- Holds the mains inlet of a battery cart under the rear of its deck, facing backward.
- Datum: the corner where the deck's underside meets the inner face of the left side plate. Both are steel and run past this place.
- The inlet's middle lies 63 mm below the deck and 51 mm inboard of the side plate.
- The inlet is an IEC C14 with a fuse drawer. Its body is 27.1 mm wide and 31.6 mm high, and its flange 50 by 36 mm. Two M3 countersunk screws, 8 mm long, sit side by side, 40 mm apart.
- The mast's support stands 152 mm inboard of the side plate.
- Plugging and unplugging: up to 100 N, fore and aft.
- Mains voltage: the mount must be earthed through the chassis.
- Dry indoor use; 60 a year.

The plug's push is the only real load, and the deck and side plate offer two edges to hold on to. A flat plate of S235, 100 by 93 mm, fills that corner and is welded along both. The welds also earth it.

I make it 4.76 mm thick. If the deck's weld took the whole 100 N, 63 mm away, the bending would be 6.3 N m on 378 mm³, or 17 MPa. The thickness also gives the M3 screws more than nine turns of thread, so no nuts are needed behind the inlet.

The window is 27.5 by 32 mm, which leaves 0.2 mm round the inlet's body. Below it 14 mm of steel remains, and the inboard edge stops 52 mm short of the mast's support. The outline and window are laser cut, and the two holes drilled and tapped.

The model, in build123d:

```python
"""Inlet plate, where it stands in the cart: x runs backward from the drive axle, y to the right from the cart's middle, z up from the floor.
The corner of deck and side plate is at y = -231.24, z = 355.24."""

from build123d import *

T_PLATE = 4.76
DECK_Z = 360
UNDER_DECK = DECK_Z - T_PLATE
SIDE_Y = 236
SHELF_REAR = 115
INLET_AT, INLET_HOLE, INLET_SCREWS = (-180, 292), (27.5, 32), 40  # IEC 60320 C14 with fuse drawer, under the deck's rear edge
INLET_PLATE = (-131, 262)


def block(x, y, z, mode=Mode.ADD):
    with Locations((sum(x) / 2, sum(y) / 2, sum(z) / 2)):
        Box(abs(x[1] - x[0]), abs(y[1] - y[0]), abs(z[1] - z[0]), mode=mode)


with BuildPart() as plate:
    block((SHELF_REAR - T_PLATE, SHELF_REAR), (T_PLATE - SIDE_Y, INLET_PLATE[0]), (INLET_PLATE[1], UNDER_DECK))
    with BuildSketch(Plane.YZ.offset(SHELF_REAR)):
        with Locations(INLET_AT):
            Rectangle(*INLET_HOLE)
            with GridLocations(INLET_SCREWS, 0, 2, 1):
                Circle(1.5)
    extrude(amount=-T_PLATE, mode=Mode.SUBTRACT)

result = plate.part
```
